- Joins a robot's wrist to the gearbox that rolls it, 180 degrees each way.
- Datum: centre of the rear face; x forward, y sideways, z up.
- Rear: the gearbox output, 128 mm across, enters 3 mm. Eight M8 screws on a 106 mm circle reach 20 mm past it.
- Front, at x = 446: the wrist's face, 196 × 168 mm. M8 threads in the wrist at (±76, ±37) and (±33, ±68); 8 mm pins at (0, ±71).
- Inside: two 68 mm motors centred at y = ±37 reach 150 mm back from the front, with their cables behind them.
- A gauge feeler needs a flat with a 90 degree notch, 92 mm above the axis at x = 12.
- Loads: 2,200 N m bending at the rear, 650 N m twist.
- Every kilogram here costs shoulder torque.
- Fume and spatter; 1,000 a year.

Low mass, a hollow middle and two different end faces point to a cored casting in A356, aged to T6. It is a tube that grows from nearly round at the gearbox to a wide oval at the wrist.

Behind the motors the wall is about 8 mm. There the section modulus is roughly 111,000 mm³, so 2,200 N m gives 20 MPa, modest for this alloy. At the rear the core narrows to an 80 mm opening, which leaves a solid ring for the eight threads.

The motors fill the front bore to within 3 mm at the sides, so no screw can be driven from inside. The wrist screws lie instead in open pockets milled from outside, and clamp 16 mm of metal. Top and bottom are at least 19 mm thick to take them. The price is a wall of only about 3 mm at the inner edge of the side pockets. The pockets' end corners are 3 mm, cut with a 6 mm mill, and leave a flat 14 mm wide for a 13 mm head. Corners of 5 mm would leave only 10 mm, and the head would stand about 0.2 mm off on its edges.

One pin sits in a reamed hole and the other in a slot, so both always enter.

The part in CadQuery (millimetres):

```python
"""Forearm. The origin lies on the axis, 333 mm behind the rear face: the brief's x = 0 is x = 333 here."""

import math
import cadquery as cq

FOREARM_L = 1035
END_STOCK = 4  # machining stock on cast faces that need draft
DRAFT = math.tan(math.radians(1.5))
PRINT = 35  # how far a core reaches out of its casting
DRILL_POINT = math.tan(math.radians(20))
NOTCH_DEPTH = 1.5

A4_FACE = 336
A4_CARRIER = 64
A4_GAUGE_X = 345
A4_TRACK_R = 92
FOREARM_BACK, WRIST_BACK = A4_FACE - 3, -256
FOREARM_FRONT = FOREARM_L + WRIST_BACK
FOREARM_RIM, JOINT_Y, JOINT_Z = (82, 355), 98, 84
FOREARM_ROWS = [(350, 71, 70), (450, 73, 72), (600, 83, 77), (680, 85, 76), (730, 91, 78), (762, 97, 83), (FOREARM_FRONT + END_STOCK + 1, JOINT_Y, JOINT_Z)]  # x, half width and half height
FOREARM_BORE = [(FOREARM_BACK - PRINT, 40, 39), (362, 40, 39), (385, 62, 61), (450, 65, 64), (580, 74, 67), (640, 74, 57), (FOREARM_FRONT + PRINT, 74, 57)]
JOINT_PLACES = [(sy * y, sz * z) for y, z in ((76, 37), (33, 68)) for sy in (-1, 1) for sz in (-1, 1)]
JOINT_GRIP = 16
JOINT_PINS, JOINT_PIN = [(0, 71), (0, -71)], 8


def faired(rows, count):
    """Rows at even steps of their first size, on smooth curves that pass through the given rows and never overshoot them."""
    rates = [[(v - u) / (b[0] - a[0]) for u, v in zip(a, b)] for a, b in zip(rows, rows[1:])]
    slopes = [rates[0], *([2 * p * q / (p + q) if p * q > 0 else 0 for p, q in zip(a, b)] for a, b in zip(rates, rates[1:])), rates[-1]]
    even = []
    for x in (rows[0][0] + (rows[-1][0] - rows[0][0]) * i / (count - 1) for i in range(count)):
        k = sum(x > row[0] for row in rows[1:-1])
        h = rows[k + 1][0] - rows[k][0]
        t = (x - rows[k][0]) / h
        even.append([a + (b - a) * t * t * (3 - 2 * t) + h * t * (1 - t) * (p * (1 - t) - q * t)
                     for a, b, p, q in zip(rows[k], rows[k + 1], slopes[k], slopes[k + 1])])
    return even


def oval(rows, ruled=False):
    """A loft along x through ellipses (x, half width, half height)."""
    wires = [cq.Wire.makeEllipse(y, z, cq.Vector(x, 0, 0), cq.Vector(1, 0, 0), cq.Vector(0, 1, 0)) for x, y, z in rows]
    return cq.Workplane(obj=cq.Solid.makeLoft(wires, ruled))


def stepped_holes(places, d, depth, drill, drill_depth, lead=0):
    """Tapped or reamed holes with their drill points, along the normal of the workplane."""
    points = [
        (0, 0),
        (d / 2 + lead, 0),
        *([(d / 2, lead)] if lead else []),
        (d / 2, depth),
        (drill / 2, depth),
        (drill / 2, drill_depth),
        (0, drill_depth + drill / 2 * DRILL_POINT),
    ]
    tool = cq.Workplane("XZ").polyline(points).close().revolve(360, (0, 0, 0), (0, 1, 0)).val()
    return places.eachpoint(lambda loc: tool.moved(loc), True)


# Skin, with the collar at its rear
r, end = FOREARM_RIM
collar = (
    cq.Workplane("XY")
    .polyline([(FOREARM_BACK, 0), (FOREARM_BACK, r), (end - 3, r), (end + 8, r - 16), (end + 8, 0)])
    .close()
    .revolve(360, (0, 0, 0), (1, 0, 0))
    .edges(cq.selectors.NearestToPointSelector((end - 3, 0, 0)))
    .fillet(3)
)
part = (
    oval(faired(FOREARM_ROWS, 13))
    .union(collar)
    .edges(cq.selectors.BoxSelector((end - 0.5, -100, -100), (end + 15, 100, 100), boundingbox=True))
    .fillet(8)
)

# Gauge pad, drafted away from the parting at y = 0
x0, x1, swell = A4_GAUGE_X - 8, A4_GAUGE_X + 6, 9 * DRAFT
pad = (
    cq.Workplane("XY", origin=(0, 0, r - 6))
    .polyline([(x0, -9), (x1, -9), (x1 + swell, 0), (x1, 9), (x0, 9), (x0 - swell, 0)])
    .close()
    .extrude(A4_TRACK_R - (r - 6))
)
part = part.union(pad).cut(oval(FOREARM_BORE, True))

# wrist face
part = part.cut(cq.Workplane("YZ", origin=(FOREARM_FRONT, 0, 0)).rect(220, 200).extrude(10))

# An open pocket behind each wrist screw, milled from the nearest side.
# Its corners are small enough for the head to seat flat between them.
pocket_l = FOREARM_FRONT - JOINT_GRIP - 640
side_pocket = (
    cq.Workplane("XY")
    .box(pocket_l, 27, 20, centered=(False, False, True))
    .edges("|Y")
    .fillet(3)
    .translate((640, 76 - 7.5, 37))
)
top_pocket = (
    cq.Workplane("XY")
    .box(pocket_l, 20, 27, centered=(False, True, False))
    .edges("|Z")
    .fillet(3)
    .translate((640, 33, 68 - 7.5))
)
for pocket in (side_pocket, top_pocket):
    part = part.cut(pocket.mirror("XZ", union=True).mirror("XY", union=True))

# dowel slot
part = part.cut(
    cq.Workplane("YZ", origin=(FOREARM_FRONT, 0, 0))
    .center(*JOINT_PINS[1])
    .slot2D(JOINT_PIN + 0.02 + 2, JOINT_PIN + 0.02, 90)
    .extrude(-11)
)

# A4 carrier pilot H7
part = part.cut(
    cq.Workplane("XY")
    .polyline([
        (FOREARM_BACK, 0),
        (FOREARM_BACK, A4_CARRIER + 0.8),
        (FOREARM_BACK + 0.8, A4_CARRIER),
        (A4_FACE, A4_CARRIER),
        (A4_FACE, 0),
    ])
    .close()
    .revolve(360, (0, 0, 0), (1, 0, 0))
)

# A4 output screw threads, M8
part = part.cut(
    stepped_holes(cq.Workplane("YZ", origin=(A4_FACE, 0, 0)).polarArray(53, 22.5, 360, 8), 8, 22, 6.8, 24.5)
)

# Wrist screw holes
part = part.cut(
    cq.Workplane("YZ", origin=(FOREARM_FRONT, 0, 0))
    .pushPoints(JOINT_PLACES)
    .circle(9 / 2)
    .extrude(-(JOINT_GRIP + 1))
)

# dowel hole H7
joint_face = cq.Plane(origin=(FOREARM_FRONT, 0, JOINT_PINS[0][1]), xDir=(0, 1, 0), normal=(-1, 0, 0))
part = part.cut(
    stepped_holes(cq.Workplane(joint_face).pushPoints([(0, 0)]), JOINT_PIN, 11, JOINT_PIN - 0.3, 13, lead=0.5)
)

# reference notch: a 90 degree vee along x, right across its pad
part = part.cut(
    cq.Workplane("YZ", origin=(A4_GAUGE_X - 11, 0, A4_TRACK_R))
    .polyline([(-0.1, 0.1 - NOTCH_DEPTH), (0.1, 0.1 - NOTCH_DEPTH), (1 + NOTCH_DEPTH, 1), (-1 - NOTCH_DEPTH, 1)])
    .close()
    .extrude(20)
)

result = part
```
